A helical pinion is pressed on the lower end of an upright spindle, and this part lets one M5 screw in the spindle's end hold it up against its bearing while it turns at 300 rpm in both directions, with up to 860 N of thrust along the axis. The pinion's lower end has a recess 30 mm in diameter and 6 mm deep, with a 0.8 mm corner radius; in its floor are the 22 mm bore and a keyway that reaches 13.8 mm from the axis, and the spindle stops 1 mm short of that floor. A fixed surface passes only 2 mm below the pinion's end, grease is thrown about, and the builder needs 300 pieces a year.

Height decides the form. From the recess floor to the fixed surface there are 8 mm, and an M5 cap head alone takes 5, so even a 3 mm washer under one would scrape. A countersunk screw, sunk 0.2 mm, keeps everything inside the recess. The washer can then fill its full 6 mm, which leaves 3 mm of straight bore under the countersink to carry the screw's pull.

The diameter is 29 mm, 0.5 mm clear of the recess all round. The flat face reaches 14 mm from the axis, so it bears on the ring round the 22 mm bore and covers the end of the keyway. Its 0.5 mm chamfer keeps the rim off the recess's corner radius; a sharp rim would ride on it and the face would not seat. The spindle's end stays 1 mm away, so the screw pulls on the pinion and not on the spindle.

It is turned, countersunk and parted from C45 bar, then faced on the back and blackened.

The model, in OpenSCAD:

```openscad
// End washer. Stands on the face that bears on the pinion.

$fn = 96;

CLEAR = 5.5; // M5 clearance hole
CSK_HEAD = 11.2; // ISO 10642: M5 head
CSK_SINK = 0.2; // heads lie this far under the face
EDGE = 0.5; // broken edges and lead-ins
WASHER_D = 29;
WASHER_T = 6;

module washer() {
    hole_r = CLEAR / 2;
    sink_r = CSK_HEAD / 2 + CSK_SINK;

    rotate_extrude()
        polygon([
            [hole_r, 0],
            [WASHER_D / 2 - EDGE, 0],
            [WASHER_D / 2, EDGE],
            [WASHER_D / 2, WASHER_T - EDGE],
            [WASHER_D / 2 - EDGE, WASHER_T],
            [sink_r, WASHER_T],
            [hole_r, WASHER_T - (sink_r - hole_r)], // 90 degree countersink
        ]);
}

washer();
```
